Lets a padlock hold a switch handle at OFF. Heights are from the box wall, distances from the handle's axis.

- It sits on a hub at height 3.5 mm and turns with it, without play. Two 6 mm pegs drive it, 12 mm either side of the axis; their spacing varies slightly. An M6 screw passes between them.
- At OFF a fixed upright tab stands on the handle's short side, 37 to 39.5 mm out and 31 mm high. It extends 21 mm to one side of the handle's centreline and 8 mm to the other. The part must swing over it, through 50°.
- The handle lies on top. Its upright leg's outer face is 22.5 mm out; its short end passes over at height 35 mm.
- Tab and leg have 9 mm padlock holes at height 21 mm.
- Load: 200 N at 133 mm on the locked handle, about 700 N at the tab.
- Indoors; 1,500 a year.

The padlock should hold the tab from both sides, so that its shackle is bent less. Held by the leg alone, 17.25 mm from the tab between centres, it would take 700 N × 17.25 mm = 12 N m. Between two walls, 14.3 and 9 mm from the tab, it takes 700 × 14.3 × 9 / 23.3 = 3,900 N mm, which is 77 N/mm² in an 8 mm shackle. I fold a channel that straddles the tab at OFF, with a 9 mm hole through both walls in line with tab and handle.

The channel is 20.8 mm wide inside. Its outer wall stands 46 mm from the axis, because the tab's far corner sweeps past at √(39.5² + 21²) = 44.7 mm. The height is tight: between tab and handle there are 4 mm. Sheet of 2.5 mm leaves 1.3 mm over the tab and 0.2 mm under the handle. The outer wall runs down to height 8 mm, which leaves 8.5 mm of metal below the padlock hole.

One peg fits a reamed 5.97 mm hole. The other fits a slot equally narrow but 6.4 mm long, so it takes up the pegs' spacing and still allows no rotation.

S355 sheet, laser-cut and folded, needs no special tool at 1,500 a year. The laser is true only to about 0.1 mm, so the pegs' slot is cut narrower and milled to 5.97 mm. It is zinc plated.

The part in build123d (millimetres):

```python
"""Lock plate."""

from build123d import *

BRACKET = 2.5
TIGHT = 0.03
CLEAR6 = 6.6
HALF = 192
HANDLE_WIDE = 38
BAIL_X = 179
HUB_LONG = 16.5
PEG_AT, PEG_D, PEG_SLOT = 12, 6, 6.4
HUB_IN = HALF - BAIL_X
HUB_OUT = HUB_LONG - HUB_IN
PEGS = [(0, -PEG_AT), (0, PEG_AT)]
PADLOCK_D = 9
PADLOCK_OUT = 21


def level(z):
    return Plane.XY.offset(z)


def front(y):
    return Plane.XZ.offset(-y)


def side(x):
    return Plane.YZ.offset(x)


def outline(*corners):
    """A polygon in the sketch that is being drawn; a corner is (u, v) or (u, v, radius)."""
    with BuildSketch() as polygon:
        with BuildLine():
            Polyline([corner[:2] for corner in corners], close=True)
        make_face()
        for u, v, radius in (corner for corner in corners if len(corner) == 3):
            fillet(polygon.vertices().sort_by_distance((u, v, 0))[0], radius)
    add(polygon.sketch)


def plate(plane, thick, *corners, mode=Mode.ADD):
    with BuildSketch(plane) as face:
        outline(*corners)
    extrude(face.sketch, thick, dir=plane.z_dir, mode=mode)


def fold(plane, wide, thick, *points, radius=None):
    """Extrudes a bent section. The metal lies left of the points; bends have a radius of one thickness if none is given."""
    inner, path = radius or thick, [Vector(point) for point in points]
    lefts = [Vector(0, 0, 1).cross(b - a).normalized() for a, b in zip(path, path[1:])]
    near, far = [], []
    for p, a, b in zip(path, lefts[:1] + lefts, lefts + lefts[-1:]):
        q, turn = p + (a + b) * (thick / (1 + a.dot(b))), a.cross(b).Z
        near.append((p.X, p.Y, inner + thick * (turn > 0))[:2 if a is b else 3])
        far.append((q.X, q.Y, inner + thick * (turn < 0))[:2 if a is b else 3])
    plate(plane, wide, *near, *reversed(far))


def pads(plane, high, size, *points, taper=0, mode=Mode.ADD):
    """Extrudes a circle (diameter) or a rounded rectangle (wide, long, radius) at each point."""
    with BuildSketch(plane) as faces, Locations(*points):
        RectangleRounded(*size) if isinstance(size, tuple) else Circle(size / 2)
    extrude(faces.sketch, high, taper=taper, mode=mode)


def holes(plane, size, *points, reach=6):
    """Cuts through the sheet that lies within reach of the plane."""
    pads(plane.offset(-reach), 2 * reach, size, *points, mode=Mode.SUBTRACT)


def peg_seats(plane):
    """A hole for the first peg, and a slot that grips the second across and takes up the scatter of their distance."""
    holes(plane, PEG_D - TIGHT, PEGS[0])
    with BuildSketch(plane) as slot, Locations(PEGS[1]):
        SlotOverall(PEG_SLOT, PEG_D - TIGHT, rotation=90)
    extrude(slot.sketch, BRACKET, mode=Mode.SUBTRACT)


with BuildPart() as lock:
    fold(front(HANDLE_WIDE / 2), HANDLE_WIDE, BRACKET, (-46, 8), (-46, 32.3), (-25.2, 32.3), (-25.2, HUB_OUT), (20, HUB_OUT))
    peg_seats(level(HUB_OUT))
    holes(level(HUB_OUT), CLEAR6, (0, 0))
    holes(side(-35), PADLOCK_D, (0, PADLOCK_OUT), reach=15)

result = lock.part
```
